- Datum: centre of the lower end of a mast's inner sleeve; x right, y rear, mm.
- This piece closes that end, takes the two ropes that lift the sleeve, and lands on two rubber buffers when the mast is down.
- Sleeve: 80 × 80 outside, M5 threads at (±33,±33).
- Lifting ropes end in M4 studs, at (−24,49.5) and (24,−49.5), and pull upward: 75 N each in use, 460 N if the lift jams.
- The same ropes' standing runs, 2 mm thick, pass at (24,49.5) and (−24,−49.5) and must not rub.
- Buffers: 15 across, at (0,±42), from below.
- Through the middle: a tube of 32 mm with a cable coiled round it, 54 mm across. With the mast down, this 6 mm cable comes up to its coil from a gland at (29,0), below this piece.
- The outer sleeve's inside is at y ±55. Guide rails start 28 mm above the datum.
- 100 a year, indoors.

The ropes lie outside the sleeve's walls, so the foot has to reach past them. I make it 80 mm wide, flush with the sleeve, and 108 mm deep, which leaves 1 mm to the outer sleeve at each end.

In a jam, 460 N pulls 9.5 mm outside the sleeve's face. Taking only 30 mm of width, a 10 mm plate of 6061 sees 460 × 9.5/500 = 9 N/mm², so bending isn't a concern. There are two thin spots. One is the 2.25 mm of metal between each 4.5 mm stud hole and the edge. The stud pulls along its axis, so that wall carries little. The other is beside each M5 countersink, 11.2 mm across, which leaves 7 − 5.6 = 1.4 mm to the plate's side at the lower face and 4.25 mm at its bottom, 2.85 mm up. A head clamped with 3 kN spreads that wall with 3000/2π = 480 N, over 8 mm²: 60 N/mm², a quarter of what 6061-T6 bears.

A 66 mm hole clears the coil by 6 mm all round and leaves a 21 mm land for each buffer. Where the cable comes up from its gland it reaches 29 + 3 = 32 mm from the middle, so it has only 1 mm there and may touch. The hole's edges are drawn sharp; both must be rounded by 1 mm before anodising. The standing ropes run in 12 mm notches, open at the edge, with 5 mm free on both sides. The four M5 screws are countersunk from below. The flat outline is laser-cut, the holes are drilled in a jig, and the plate is anodised.

CAD program (OpenSCAD, mm):

```openscad
// Inner foot. z = 0 is its underside; the sleeve's lower end, the datum, is at z = 10.

$fn = 96;
eps = 0.01;

SIDES = [1, -1];
CLEAR = [[4, 4.5], [5, 5.5]];  // ISO 273 medium
INNER_W = 80;
MIDDLE_D = 120;
SHEAVE_PAD = 5;
INNER_PORT = 33;
INNER_FOOT_T = 10;
SHEAVE_R = 24;
ROPE_Y = 49.5;

module four(x, y) {
    for (t = SIDES, s = SIDES)
        translate([s * x, t * y, 0])
            children();
}

// For ISO 10642 screws, with the head at z = 0.
module countersunk(m, depth) {
    translate([0, 0, -eps]) {
        cylinder(h = depth + 2 * eps, d = lookup(m, CLEAR));
        cylinder(h = 0.62 * m + eps, r1 = 1.12 * m + eps, r2 = m / 2);
    }
}

module rounded(w, h, r) {
    offset(r = r)
        square([w - 2 * r, h - 2 * r], center = true);
}

module inner_foot() {
    t = INNER_FOOT_T;
    difference() {
        linear_extrude(t)
            difference() {
                rounded(INNER_W, MIDDLE_D - 2 * SHEAVE_PAD - 2, 3);
                circle(d = 66, $fn = 192);
                for (s = SIDES) {
                    // the standing run of each rope passes here
                    translate([s * SHEAVE_R, s * (ROPE_Y + 6)])
                        rounded(12, 24, 5);
                    translate([-s * SHEAVE_R, s * ROPE_Y])
                        circle(d = lookup(4, CLEAR));
                }
            }
        four(INNER_PORT, INNER_PORT)
            countersunk(5, t);
    }
}

inner_foot();
```
